- Function: spread the light of four small lamps so that players all round a flying toy can see its state.
- Datum: the flat seat on the underside of the toy's ABS cover, and the central axis.
- Hole in the cover: 13.0 mm across at the seat, 13.1 mm at the top, through 2.4 mm of material.
- Seat: flat from the hole out to radius 8.7 mm. The part goes in from below and must not come out upward.
- Lamps: on a board 5.7 mm below the seat, shining up.
- Propeller tips pass 13.2 mm from the axis.
- Indoor use, 850 mm drops, no other load.
- 200,000 a year.

Light has to leave sideways, so the part must stand clear of the 2.4 mm deep hole. I raise its crown 5.7 mm above the seat, which leaves 3.3 mm showing, and round its edge generously so that there is no dark rim. At 12.8 mm across it has 0.1 mm of play all round and stays 6.8 mm from the blade tips.

Natural ABS is translucent enough to scatter four separate lamps into one glow, and it cements well to an ABS cover. The wall is 1 mm, which still fills easily. A flange 15.2 mm across and 1 mm thick bears on the seat from below: it takes the cement and stops the dome from being pulled out. The hollow shape is open underneath and slightly tapered, so a plain two-part injection mould makes it.

CAD program (CadQuery, mm):

```python
"""Lamp dome. Z is the central axis, upward; heights count from the ground under the toy's feet, so the cover's seat is at z = 22.3."""

import cadquery as cq

COVER_WALL = 1
CAP_PLAY = 0.2
DOME_RADIUS = 6.4
DOME_FLANGE = 7.6
DOME_SEAT = 22.3
DOME_TOP = 28
MOTOR_LENGTH = 16
MOTOR_Z = 7.5
MOTOR_TOP = MOTOR_Z + MOTOR_LENGTH
CAP_TOP = MOTOR_TOP + CAP_PLAY + COVER_WALL


def spun(*profile):
    """A round solid about Z from (radius, height) corners."""
    return cq.Workplane("XZ").polyline(profile).close().revolve(360, (0, 0, 0), (0, 1, 0))


def dome_body(inset=0):
    """The lamp dome without its flange, solid, or with inset the room in it."""
    foot, radius = DOME_SEAT - COVER_WALL, DOME_RADIUS - inset
    return (
        spun((0, foot), (radius + 0.03, foot), (radius - 0.2, DOME_TOP - inset), (0, DOME_TOP - inset))
        .faces(">Z")
        .edges()
        .fillet(DOME_TOP - CAP_TOP + 0.6 - inset)
    )


def make_lamp_dome():
    """It takes the light of the four lamps on the board, and spreads it all round"""
    flange = spun((0, DOME_SEAT - COVER_WALL), (DOME_FLANGE, DOME_SEAT - COVER_WALL), (DOME_FLANGE - 0.05, DOME_SEAT), (0, DOME_SEAT))
    return dome_body().union(flange).cut(dome_body(COVER_WALL))


result = make_lamp_dome()
```
